- Locates the rails for a conveyor's magnet chain on each side wall, and so sets the magnets' gap to the bed: 3.5 on the incline.
- x from the tail edge, z above the floor, y from the centreline, in mm.
- The pin line starts at x 90, z 114.8. It runs level for 325, curves up to 60° at radius 482, climbs 765, then bends over by 79° at radius 483. Behind the start it turns down round radius 41.5 and runs forward 120 beneath.
- Rollers of 19.05 diameter need about 1 of play between the rails, which press on them with about 66 N each when a jam tightens the chain.
- The wall's inner face is at y 114.5, and the chain's pins end at y 109.75.
- The wall's rim lies 21.1 above the pin line at the infeed and 17.6 on the incline.
- A take-up window, x 79 to 470 and z 53 to 93.6, must stay open.
- Oily inside. 300 a year.

Two curved rails over 2 m long must stay parallel to each other and at a set depth under the bed. Measuring each one into place would add up errors, so a single laser-cut outline does it. The web is a band 20 wide that follows the pin line, and the rails are clamped to its cut edges. The rollers get 0.95 of play.

Eleven fingers, 16 wide and 220 apart, reach up to the wall's rim. With their tips flush there, the rails' depth under the bed is set too. They cross the upper rail, the keep rail, whose edge at the wall has a notch for each, 20 long and 2.2 deep.

At the tail the band turns down and hooks forward by 120, which also places the rail under the tail sprocket. It passes round the take-up window with at least 8 to spare.

It is S235, 2 mm thick, which leaves 2.75 to the ends of the pins. It is cut in one length from a sheet area of about 1.75 x 1.25 m, because a joint would break the line that it is there to set.

The model, in OpenSCAD:

```openscad
// Track web. Lies on the wall with its fingers flush with the rim. The rails are clamped to its cut edges over a gauge block and stitch welded,
// so that one outline sets the rollers' channel and the magnets' gap to the bed; its hook sets the return rail under the tail sprocket.
// Drawn flat: x runs from the tail edge, the model's y is the height above the floor, and its z = 0 is the middle of the thickness

$fn = 720;

BED_T = 2.5;
GASKET_T = 1.6;
INFEED_Z = 140;
CROWN_Z = 1283;
TAIL_WALL_X = 25;
INFEED_L = 394;
INCLINE = 60;  // degrees: the rise
DROOP = 27;  // degrees: the fall past the crown
LOWER_R = 457;
UPPER_R = 508;
NOSE_R = 101.6;
PITCH = 31.75;
ROLLER_D = 19.05;
HEAD_TEETH = 15;
TAIL_TEETH = 8;
RAIL_PLAY = 0.85;
RAIL_HEAD_GAP = 70;
TRACK_X = 90;
WEB_T = 2;
WEB_HOOK = 120;
FINGER_W = 16;
FINGER_SS = [35 : 220 : 2239];
// under the infeed and at the sprockets, where a bar's corners swing out; and on the incline, where the work needs the pull
AIR_GAP = 7;
INCLINE_GAP = 3.5;

// A route is a line of straights and arcs in the side view. A leg is a length, or [radius, degrees turned to the left].
// A pose is x, z and heading.
function leg_length(leg) = is_list(leg) ? leg[0] * abs(leg[1]) * PI / 180 : leg;

function along(leg, s, from) =
    let (a = from[2])
    is_list(leg)
        ? let (r = leg[0] * sign(leg[1]), b = a + s / r * 180 / PI)
          [from[0] + r * (sin(b) - sin(a)), from[1] - r * (cos(b) - cos(a)), b]
        : [from[0] + s * cos(a), from[1] + s * sin(a), a];

// The pose at s along the line
function pose(legs, s, start, i = 0) =
    let (run = leg_length(legs[i]))
    s <= run || i == len(legs) - 1
        ? along(legs[i], s, start)
        : pose(legs, s - run, along(legs[i], run, start), i + 1);

// The poses at the ends of all straights and facets
function poses(legs, start, i = 0) =
    i == len(legs) ? [start] :
    let (
        leg = legs[i],
        run = leg_length(leg),
        n = is_list(leg) ? ceil(abs(leg[1]) * $fn / 360) : 1
    )
    concat([for (k = [0 : n - 1]) along(leg, run * k / n, start)],
           poses(legs, along(leg, run, start), i + 1));

// A point at a rise to the left of a pose
function raised(p, rise) = [p[0] - rise * sin(p[2]), p[1] + rise * cos(p[2])];

// The section of a sheet that follows the line between two rises
module band(legs, start, low, high) {
    ps = poses(legs, start);
    polygon(concat(
        [for (p = ps) raised(p, low)],
        [for (i = [len(ps) - 1 : -1 : 0]) raised(ps[i], high)]
    ));
}

INCLINE_L = (CROWN_Z - INFEED_Z - (LOWER_R + UPPER_R) * (1 - cos(INCLINE))) / sin(INCLINE);
CURVE_S = TAIL_WALL_X + INFEED_L;
BED_START = [0, INFEED_Z, 0];
BED = [CURVE_S, [LOWER_R, INCLINE], INCLINE_L, [UPPER_R, -INCLINE - DROOP]];  // as far as the nose
RIM = -BED_T - GASKET_T;  // rise of the flanges' top face
HEAD_R = PITCH / 2 / sin(180 / HEAD_TEETH);
TAIL_R = PITCH / 2 / sin(180 / TAIL_TEETH);
CHAIN_DEPTH = NOSE_R - HEAD_R;
TAIL_Z = INFEED_Z - CHAIN_DEPTH - TAIL_R;

// the chains near the bed through the lower curve, and fall away over the crown
lift = AIR_GAP - INCLINE_GAP;
crown_r = UPPER_R - CHAIN_DEPTH;
ON_ROLLER = ROLLER_D / 2 + 0.05;
TRACK_START = [TRACK_X, TAIL_Z + TAIL_R, 0];
TRACK = [  // from the tail sprocket to the end of the keep rail
    CURVE_S - TRACK_X - lift / sin(INCLINE),
    [LOWER_R + CHAIN_DEPTH, INCLINE],
    INCLINE_L + lift / tan(INCLINE) - lift / tan(INCLINE + DROOP),
    [crown_r, RAIL_HEAD_GAP / crown_r * 180 / PI - INCLINE - DROOP]
];

line_start = [TRACK_X + WEB_HOOK, TAIL_Z - TAIL_R, 180];
line = concat([WEB_HOOK, [TAIL_R, -180]], TRACK);

module fingers() {
    for (s = FINGER_SS) {
        p = pose(TRACK, s, TRACK_START);
        translate([p[0], p[1]])
            rotate(p[2])
                translate([-FINGER_W / 2, 0])
                    square([FINGER_W, CHAIN_DEPTH - BED_T]);
    }
}

module web() {
    linear_extrude(WEB_T, center = true)
        difference() {
            union() {
                band(line, line_start, -ON_ROLLER, ON_ROLLER + RAIL_PLAY);
                fingers();
            }
            band(BED, BED_START, RIM, BED_T);
        }
}

web();
```
